- The wearer presses this, through a thin silicone skin, to free a prosthetic hand's grip without power.
- It sits on the end of a steel rod: 2.02 mm across for the last 4 mm, 2.4 mm behind that. Datum: that step, with outward positive.
- A return spring, 3.6 mm outside and of 0.5 mm wire, pushes outward on it at the datum with 7 to 11 N.
- Surroundings: a hole 6.6 mm across in the cover round it, and 2.2 mm of inward travel. There the button's inner end must stop on the frame's flat face, round the spring's hole of 4.5 mm. The rod's far end has room for 2.6 mm.
- Push: 10 N as a rule, 30 N under a full grip.
- The skin must not be cut, and sweat may get in if it tears.
- 200 a year.

A finger presses through soft skin here, so I want a broad, blunt end that resists rust. The button is turned from 303 stainless, reamed and passivated.

It is 6 mm across, which leaves 0.3 mm all round in the cover's hole, and 4.7 mm long. The rod goes in 4 mm, so its end stays 0.7 mm below the surface and the skin never rubs on it. The outer edge has a 1.2 mm chamfer, which spares the silicone.

The inner edge has a chamfer of only 0.2 mm. It leaves a flat 5.6 mm across, which gives the spring its full seat and lands on the frame, 0.55 mm wide all round the 4.5 mm hole. So the button stops at 2.2 mm, 0.4 mm before the rod's far end would strike. With 1.2 mm here too, the flat would be 3.6 mm across, 0.9 mm smaller than the hole, and would go into it: the chamfer would meet the hole's rim only at 2.65 mm, and the rod's far end would strike first, at 2.6 mm.

The bore is reamed to 2 mm and pressed on the 2.02 mm rod. The spring always tries to push the button off, and the finger to push it further on, by 30 N at most. The press fit holds against the one and the rod's step against the other, without a pin or a thread, for which there would be little room.

The model, in build123d:

```python
"""Release button. The brief's datum, the rod's step, is at z = -6 here, and outward is toward -z."""

from math import dist
from build123d import *

RELEASE_BUTTON = -10.7, [(6, -6)], [(2, -6)]
# The outer edge's chamfer, for the skin. The inner edge keeps the usual 0.2, so that its flat lands on the frame round the spring's hole.
SKIN_CHAMFER = 1.2


def profile(start, outside, bore, edge=0.2, leads=None):
    """Half the section of a turned piece, as (radius, z), with its outer corners chamfered; leads gives some diameters a chamfer of their own."""
    def stairs(steps):
        return [point for (d, z1), z0 in zip(steps, [start] + [z for _, z in steps]) for point in ((d / 2, z0), (d / 2, z1))]

    corners, points = stairs(outside) + stairs(bore or [(0, outside[-1][1])])[::-1], []
    for before, here, after in zip(corners[-1:] + corners, corners, corners[1:] + corners[:1]):
        convex = (here[0] - before[0]) * (after[1] - here[1]) > (here[1] - before[1]) * (after[0] - here[0])
        shortest = min(dist(before, here), dist(here, after))
        size = min(leads[2 * here[0]], shortest - 0.25) if 2 * here[0] in (leads or {}) else min(edge, shortest / 2, shortest - 0.25)
        if convex and here[0] > 0 and size > 0.09:
            points += [tuple(h + (e - h) * size / dist(here, end) for h, e in zip(here, end)) for end in (before, after)]
        else:
            points.append(here)
    return [p for p, q in zip(points, points[1:] + points[:1]) if dist(p, q) > 1e-6]


def revolved(points):
    with BuildPart() as piece:
        with BuildSketch(Plane.XZ):
            Polygon(*points, align=None)
        revolve(axis=Axis.Z)
    return piece.part


def turned(start, outside, bore, edge=0.2, leads=None):
    return revolved(profile(start, outside, bore, edge, leads))


start, [(d, end)], _ = RELEASE_BUTTON
with BuildPart() as button:
    add(turned(*RELEASE_BUTTON))
    # A cone of 45 degrees trims the outer edge alone.
    add(Solid.make_cone(d / 2 - SKIN_CHAMFER, d / 2 - SKIN_CHAMFER + end - start, end - start, Plane((0, 0, start))), mode=Mode.INTERSECT)

result = button.part
```
